Please design the cutter of a noodle shaving robot. It hangs under the end of a forearm that swings it through a block of dough and back, 200 times a minute.

- Fixing: two M6 bolts, 308 and 328 mm from the pivot, through a flat shank. A bar and the bolts' heads reach 7.5 mm below the shank's top.
- The cutting part's middle is 350 mm from the pivot.
- It cuts on the way down the slope. It returns along the same groove without being lifted, and must not cut or drag there.
- Layers are at most 3 mm thick. The dough moves 4 to 7 mm sideways between cuts.
- The noodle has to leave freely, thrown ahead into the pot.
- Wet dough, salt and daily wiping; it must hold an edge and be easy to replace.
- 400 a year for new machines.

A flat knife would leave the strip lying on the block. A scoop lifts it: an inside radius of 7 mm over 150°, with a 12 mm lip, so the noodle runs up the inside and is thrown.

The scoop is pitched 8° with the edge down. Over its 25 mm the heel stands 3.5 mm higher than the edge, clear of a 3 mm layer, and the blade can go back up its groove. At 3 mm depth the groove is about 12 mm wide, so steps of 4 to 7 mm overlap, and the ridges between them stay under 1 mm.

The edge lies 14.8 mm under the shank's top. The bolts' heads therefore pass more than 4 mm above the thickest uncut layer.

It is laser cut from 0.5 mm 420 steel and bent, then hardened to 52 HRC, which 304 couldn't reach. The 15° bevel is ground after that, from inside, so that hardening can't spoil the edge.

The part in build123d (millimetres):

```python
"""Blade. A gouge, bevelled inside and pitched edge down: the edge is its lowest point, and its inside is a ramp that throws the noodle.
Its heel stands 3.5 higher, above the thickest layer, and goes back up the groove that was just cut."""

import math
from build123d import *

FOREARM_TO = 338
HOLDER_BOLTS = (308, 328)
HOLDER_HOLE = 6.4
BAR_W = 25
BAR_L = 48
BLADE_R, BLADE_T, BLADE_BEND, BLADE_LIP = 350, 0.5, 1.2, 12
SCOOP_R, SCOOP_TURN, SCOOP_DROP, SCOOP_PITCH = 7, 150, 5.7, 8  # its axis lies that far under the shank, and dips toward the edge
BLADE_BEVEL, BLADE_LAND = 15, 0.05


def sin(degrees):
    return math.sin(math.radians(degrees))


def cos(degrees):
    return math.cos(math.radians(degrees))


def walk(start, heading, moves):
    """Edges from a start along runs and (radius, turn) bends; a positive turn goes left."""
    at, edges = Vector(start), []
    for move in moves:
        ahead = Vector(cos(heading), sin(heading))
        if isinstance(move, tuple):
            radius, turn = move
            end = at + Vector(cos(heading + turn / 2), sin(heading + turn / 2)) * 2 * radius * abs(sin(turn / 2))
            edges.append(Edge.make_tangent_arc(at, ahead, end))
            heading += turn
        else:
            edges.append(Edge.make_line(at, at + ahead * move))
        at = edges[-1] @ 1
    return edges


def strip(start, heading, moves, thickness):
    """The section of a bent strip, whose metal lies to the right of that walk."""
    far = [(m[0] + math.copysign(thickness, m[1]), m[1]) if isinstance(m, tuple) else m for m in moves]
    a, b = walk(start, heading, moves), walk(Vector(start) + Vector(sin(heading), -cos(heading)) * thickness, heading, far)
    return Face(Wire([*a, Edge.make_line(a[-1] @ 1, b[-1] @ 1), *b, Edge.make_line(b[0] @ 0, a[0] @ 0)]))


HOLDER_X0 = FOREARM_TO - BAR_L
FLANK_X, FLANK_Z = BLADE_R - SCOOP_R, -BLADE_BEND - BLADE_T
SCOOP = Location((BLADE_R, 0, -SCOOP_DROP), (SCOOP_PITCH, 0, 0))  # on its axis, which is y
EDGE_R = SCOOP_R + BLADE_T - BLADE_LAND
BEVEL = [(EDGE_R, -BAR_W / 2), (EDGE_R - BLADE_T, BLADE_T * cos(BLADE_BEVEL) / sin(BLADE_BEVEL) - BAR_W / 2)]  # radius, and place along that axis


def holder_holes(d=HOLDER_HOLE):
    with BuildSketch() as sketch:
        with Locations(*((x, 0) for x in HOLDER_BOLTS)):
            Circle(d / 2)
    return sketch.sketch


def blade_blank():
    heel, toe = ((SCOOP * Pos(0, y, 0)).position for y in (BAR_W / 2, -BAR_W / 2))
    with BuildPart() as part:
        extrude(Plane.XZ * strip((HOLDER_X0, 0), 0, [FLANK_X + FLANK_Z - HOLDER_X0, (-FLANK_Z, -90)], BLADE_T), amount=BAR_W / 2, both=True)
        with BuildSketch(Plane.YZ.offset(FLANK_X)):
            Polygon((toe.Y, toe.Z), (heel.Y, heel.Z), (BAR_W / 2, FLANK_Z), (-BAR_W / 2, FLANK_Z), align=None)
        extrude(amount=-BLADE_T)
        extrude(SCOOP * (Plane.XZ * strip((-SCOOP_R, 0), -90, [(SCOOP_R, SCOOP_TURN), BLADE_LIP], BLADE_T)), amount=BAR_W / 2, both=True)
        extrude(holder_holes(), amount=-BLADE_T, mode=Mode.SUBTRACT)
    return part.part


with BuildPart() as part:
    add(blade_blank())
    with BuildSketch(Plane(SCOOP)):
        Polygon(*BEVEL, *((0, y) for _, y in BEVEL[::-1]), align=None)
    revolve(axis=Axis(SCOOP.position, Plane(SCOOP).y_dir), mode=Mode.SUBTRACT)

result = part.part
```
